We need the upright of a mobile table: one post between the base and the top, 300 a year. Heights are from the floor.

- **Above:** a flat steel plate is welded to the post's head. Its underside is at 720.4 mm.
- **Below:** five steel arms, 30 mm wide and 50 mm high, are welded round the post at 72° steps. Their undersides are at 76 mm, and they will be notched to fit the post. Their lower weld beads need a few millimetres of post below them.
- **Inside the foot:** if the post is hollow, a stiffening disc will be cut to suit.

A person perching on the table puts 1,000 N at 350 mm from the post's axis. On a flat floor, the most heavily loaded arm then brings 272 N m to the post's face. Sitters' knees allow at most 100 mm across. Indoor use; the welded frame is coated afterwards.

The post sees 350 N m of bending, and five arms have to find room round it. The arms settle the diameter: at 30 mm wide and 72° apart they would collide on any post under 51 mm. A stock 60 mm tube leaves about 6 mm between neighbours, enough for one shared weld bead, and stays well inside the 100 mm limit.

The wall is 3 mm. Bending alone would need less, as it gives only 350 N m / 7.3 cm³ = 48 MPa. But each arm pulls and pushes locally on the wall: 272 N m over an arm's height of about 50 mm is more than 5 kN.

The material is mild steel S235, which welds easily. The tube is sawn square at both ends and needs no other machining. Its length of 648.4 mm runs from the plate down to 72 mm above the floor, so 4 mm stand below the arms for their lower beads.

CAD program (CadQuery, mm):

```python
"""Column. Its lower end lies on z = 0, which is 72 mm above the floor."""

import cadquery as cq

HEIGHT = 760
CORE_T = 30
LAMINATE = 0.8  # high-pressure laminate
TOP_T = CORE_T + 2 * LAMINATE
PLATE_T = 8
COLUMN_D = 60
COLUMN_WALL = 3
COLUMN_LAND = 4  # the column stands below the arms and takes their lower beads
SOCKET_OUT = 6  # each castor's weld bush stands this far below its arm, so that the castor's seat is clear of the bush's 2 mm bead
CASTOR_H = 70
ARM_Z = CASTOR_H + SOCKET_OUT
COLUMN_Z = ARM_Z - COLUMN_LAND
TOP_Z = HEIGHT - TOP_T
PLATE_Z = TOP_Z - PLATE_T
COLUMN_L = PLATE_Z - COLUMN_Z

column = (
    cq.Workplane("XY")
    .circle(COLUMN_D / 2)
    .circle(COLUMN_D / 2 - COLUMN_WALL)
    .extrude(COLUMN_L)
)

result = column
```
